- A high-vacuum pump needs a closure for its vent port that also lets air in slowly when the user loosens it by a turn.
- Port: G 1/8 thread, 10 mm deep, in a bore of 8.8 mm. It leads to the blade stack.
- Seal: a bonded washer, 14.7 × 10 × 1.25 mm, on the flat face round the port.
- Position: the face lies 130 mm from the pump's axis and looks outward. It is the floor of a round spot face, 22 mm across. The housing round it reaches 133.5 mm at most.
- Air must enter gently: thin blade rows touch their neighbours at about 40 hPa across them (estimate).
- When closed, it holds room air against a vacuum of less than 1 hPa.
- The screw must stay in its thread while air flows.
- Yearly need: 600.

The screw is both plug and throttle. Two flats, 8.6 mm apart, run along its thread. In the 8.8 mm bore each leaves a slit 0.1 mm deep, and together they open about 0.25 mm² past the thread's crests. That keeps the inflow small as long as the screw is in its thread.

One turn lifts the head by 0.9 mm and frees the washer. About 5 mm of thread still holds, because the shank is 8 mm long. Closed, the washer seals under the head, outside the flats, so they cannot leak.

The head is a 19.05 mm hexagon, which covers the whole washer. At 13 mm high, it stands more than 10 mm out of the housing, where a spanner reaches it.

The lowest 3 mm of the head are turned down to 20 mm diameter. The full hexagon measures 22.0 mm across its corners, and the head's foot sits up to 2.25 mm deep in the 22 mm spot face, where those corners would have no room to turn. The smaller foot leaves 1 mm all round and still covers the washer.

It is turned from hexagon bar of aluminium 6061-T6, which gives the head its flats without milling, and is then anodised.

CAD program (FreeCAD, mm):

```python
"""Vent screw."""

import FreeCAD as App
import Part
from FreeCAD import Vector
from math import cos, sin, radians

G8 = (9.73, 0.907)  # d, pitch
VENT_SCREW = (G8, 8, 22.2, 13, 2, 19.05)  # thread, length, head_d, head_h, edge, key
VENT_FOOT = (20, 3)  # diameter, height: lets the head turn in its 22 mm spot face
VENT_FLATS = (8.6, -8, 6.5)  # across, z, height


def stud(thread, length):
    """A male thread under a shoulder at z = 0, from its chamfered tip to its relief."""
    d, pitch = thread
    r, root, relief = d / 2, round(d / 2 - 0.75 * pitch, 1), 2 if pitch <= 1 else 2.5
    return [(root, -length), (r, r - root - length), (r, -relief), (root, -relief), (root, 0)]


def hexagon(across_flats, z=0):
    r = across_flats / 2 / cos(radians(30))
    points = [Vector(r * cos(radians(a)), r * sin(radians(a)), z) for a in range(0, 360, 60)]
    return Part.Face(Part.makePolygon(points + points[:1]))


def spanner_flats(shape, across, z, height):
    return shape.cut([
        Part.makeBox(across, 10, height, Vector(-across / 2, across / 2, z)),
        Part.makeBox(across, 10, height, Vector(-across / 2, -across / 2 - 10, z)),
    ])


def plug_section(size, foot):
    thread, length, head_d, top, edge, key = size
    r, foot_r, foot_h = head_d / 2, foot[0] / 2, foot[1]
    corners = [(0, -length), *stud(thread, length), (foot_r, 0), (foot_r, foot_h), (r, foot_h),
               (r, top - edge), (r - edge, top), (0, top)]
    points = [Vector(0, radius, z) for radius, z in corners]
    return Part.Face(Part.makePolygon(points + points[:1]))


screw = plug_section(VENT_SCREW, VENT_FOOT).revolve(Vector(0, 0, 0), Vector(0, 0, 1), 360)
screw = screw.common(hexagon(VENT_SCREW[-1], -20).extrude(Vector(0, 0, 40)))
screw = spanner_flats(screw, *VENT_FLATS)  # air passes along them

result = screw
Part.show(result)
```
